Dirt and air leave a robot vacuum's floating brush deck through a spout whose outside is 86 mm wide, x −48 to 38, and 15.5 mm high, z 20.5 to 36, and which must stay sealed to the dust bin while the deck swings up 6.4°. In the same frame (x left, y rearward from the robot's centre, z up from the floor), the deck's pivot is at y −29, z 20; the spout can be gripped from y 40.4, and the bin's face is an arc of 79.4 mm radius about that pivot from z 51 down to z 24.6, and an almost upright flat at y 50.3 to 50.4 from there to its foot at z 13.1, with an opening from x −45.3 to 35.3 and z 23.3 to 41.5. Only the deck's own weight, a moment of 69 N mm, brings it down again, so the seal may hardly drag; the bin also slides out rearward for emptying, and the yearly need is 100,000.

A compressed foam would hold the deck up, so this is a thin lip that bends: TPE, injection moulded, with a 0.8 mm wall.

A 2.2 mm long collar, 0.9 to 1.3 mm thick, is glued round the outside of the spout. From there the lip flares toward the bin and ends on an arc of 79.7 mm about the pivot. The bin's arc therefore bends it by 0.3 mm. At rest, though, the lower side ends at z 13.6 to 14.5, where the bin's flat bends it by only 0.04 to 0.12 mm: a bin that sits 0.2 mm too far back leaves a gap there. A lip 0.3 mm longer on that side would close it, but at full lift the bin would bend it by nearly 0.7 mm, and it would drag more on the deck. So I ask the bin's designer to run the arc on down to the bin's foot, from x −55 to 45, where it stands 0.3 mm proud of the flat. The lip is drawn for that arc, which bends it by at least 0.3 mm at any lift, and still by 0.1 mm when the bin sits 0.2 mm too far back. Below z 20 the arc comes forward again, an undercut of up to 0.3 mm for a mould that draws the bin upright, so the slide that cores the opening must form this whole face.

The flare is uneven because the opening is taller than the spout. At rest the 51° upper side reaches z 42.1, above the opening's top at 41.5. At full lift the 37° lower side has risen with the deck, and the lip still rests on the opening's lower edge. Both ends flare 31°.

I estimate under 0.5 N of contact force, to be tested. Even at a friction coefficient of 1, 0.5 × 79.4 = 40 N mm, less than the 69 N mm that lowers the deck.

CAD program (build123d, mm):

```python
"""Throat gasket. A soft lip, bent 0.3 by the bin's arc, which must run on down to the bin's foot. It rings the inlet at every lift and presses with under 0.5 N: 40 N mm of friction at most, against 69 of the deck's weight."""

import math
from build123d import *

R = 160
DRAFT = 1
DECK_PIVOT = (-29, 20)
THROAT, SPOUT_WALL = (-45, 35, 23.5, 33), 3
R_INLET = 79.4
BIN_Y = 50


def rect(x0, x1, y0, y1, r=0):
    with BuildSketch() as sketch:
        with Locations(((x0 + x1) / 2, (y0 + y1) / 2)):
            RectangleRounded(abs(x1 - x0), abs(y1 - y0), r) if r else Rectangle(abs(x1 - x0), abs(y1 - y0))
    return sketch.sketch


def disc(d, *places):
    with BuildSketch() as sketch:
        with Locations(*(places or [(0, 0)])):
            Circle(d / 2)
    return sketch.sketch


def drafted(sketch, z0, z1, draft=DRAFT, on=Plane.XY):
    """Solids that have the sketch's size at z0 and narrow by the draft toward z1."""
    rise, solids = Vector(0, 0, abs(z1 - z0)), []
    for face in sketch.faces():
        face = face if face.normal_at().Z > 0 else -face
        solid = Solid.extrude_taper(face, rise, draft) if draft else Solid.extrude(face, rise)
        if (solid.center().Z > 0) != (z1 > z0):
            solid = solid.mirror(Plane.XY)
        solids.append(solid.moved(on.location * Pos(0, 0, z0)))
    return solids


def cut(solids):
    add(solids, mode=Mode.SUBTRACT)


SIDE = Plane.YZ                                                    # sketches in (y, z), depths along +x
FACE = Plane((0, 0, 0), x_dir=(1, 0, 0), z_dir=(0, -1, 0))         # sketches in (x, z), depths toward the front


def swing(radius):
    """All that lies within this distance of the deck's pivot."""
    return drafted(disc(2 * radius, DECK_PIVOT).rotate(Axis((*DECK_PIVOT, 0), (0, 0, 1)), 180), -R, R, 0, SIDE)[0]


LIP_WALL, LIP_ROOT, R_LIP = 0.8, (40.4, 42.6), R_INLET + 0.3
LIP_FLARE = (-31, 31, -37, 51)            # degrees: at both sides, below and above


def throat_funnel(wall):
    """The spout's section, which flares toward the bin."""
    spout = [edge + way * SPOUT_WALL for edge, way in zip(THROAT, (-1, 1, -1, 1))]
    with BuildPart(mode=Mode.PRIVATE) as funnel:
        for y, corner in ((LIP_ROOT[0], 0.4), (LIP_ROOT[1], 0.4), (BIN_Y + 2, 6)):
            run = max(y - LIP_ROOT[1], 0)
            with BuildSketch(FACE.offset(-y)):
                add(rect(*[edge + run * math.tan(math.radians(a)) + math.copysign(wall, a) / math.cos(math.radians(a)) for edge, a in zip(spout, LIP_FLARE)], corner + wall))
        loft(ruled=True)
    return funnel.part.solid()


with BuildPart() as gasket:
    add(throat_funnel(LIP_WALL))
    cut(throat_funnel(0))
    add(swing(R_LIP), mode=Mode.INTERSECT)

result = gasket.part
```
